Design the cross member that carries both arms of a robot figure holding one tray between its hands.
- Datum: the middle of the shoulders, 1,268 mm above the floor.
- End plates for the arms: inner faces 131 mm to each side.
- Spine: 30 mm square steel tube, arrives from below, ends 15 mm under the datum.
- Neck post: the same tube, starts 15 mm above the datum.
- Load: up to 98 N on the tray, 325 mm ahead, all of it on one arm in the worst case.
- The end plates close both ends for good, and the finished frame is later heated to about 200 °C.
- The tray should not sag visibly from twist here.
- One per robot, 50 a year.

The tray hangs far ahead of the shoulders, so this member is mainly twisted: 98 N × 0.325 m = 32 N m from one arm. A closed tube resists twist far better than an open section of the same weight.

I take 30 mm square mild steel tube with a 3 mm wall, the same stock as spine and neck post. It fills the height between them exactly, and its flat faces need no fitting before welding. Shear is 32,000 / (2 × 27² × 3) = 7 MPa. Over the 116 mm from spine to end plate it twists by less than 0.001 rad, which lowers the tray by about 0.3 mm.

The bar is sawn to 262 mm, square at both ends. One 4 mm hole is drilled through both walls, 65.5 mm from an end. Without it, air shut in by the end plates would expand in the oven and blow through the welds or the paint.

The model, in FreeCAD:

```python
"""Shoulder bar, drawn standing on its right-arm end: z runs along the bar, y points up on the robot, and the middle of the shoulders is at z = 131."""

import FreeCAD as App
import Part
from FreeCAD import Vector

ARM_X = 156
TUBE, TUBE_WALL, TUBE_R = 30, 3, 4.5
FLANGE_T = 6
CORE_D = 22
CORE_PLATE_T = 8
BAR_END = ARM_X - CORE_D / 2 - CORE_PLATE_T - FLANGE_T
VENT_D = 4


def rounded_bar(size, radius, height):
    """A square bar standing on the origin, with its long edges rounded."""
    bar = Part.makeBox(size, size, height, Vector(-size / 2, -size / 2, 0))
    return bar.makeFillet(radius, [e for e in bar.Edges if e.BoundBox.ZLength > height / 2])


BAR_HOLES = [(VENT_D, BAR_END / 2)]
length = 2 * BAR_END
bores = BAR_HOLES

tube = rounded_bar(TUBE, TUBE_R, length)
tube = tube.cut(rounded_bar(TUBE - 2 * TUBE_WALL, TUBE_R - TUBE_WALL, length))
for d, z in bores:
    tube = tube.cut(Part.makeCylinder(d / 2, 2 * TUBE, Vector(0, -TUBE, z), Vector(0, 1, 0)))

result = tube
Part.show(result)
```
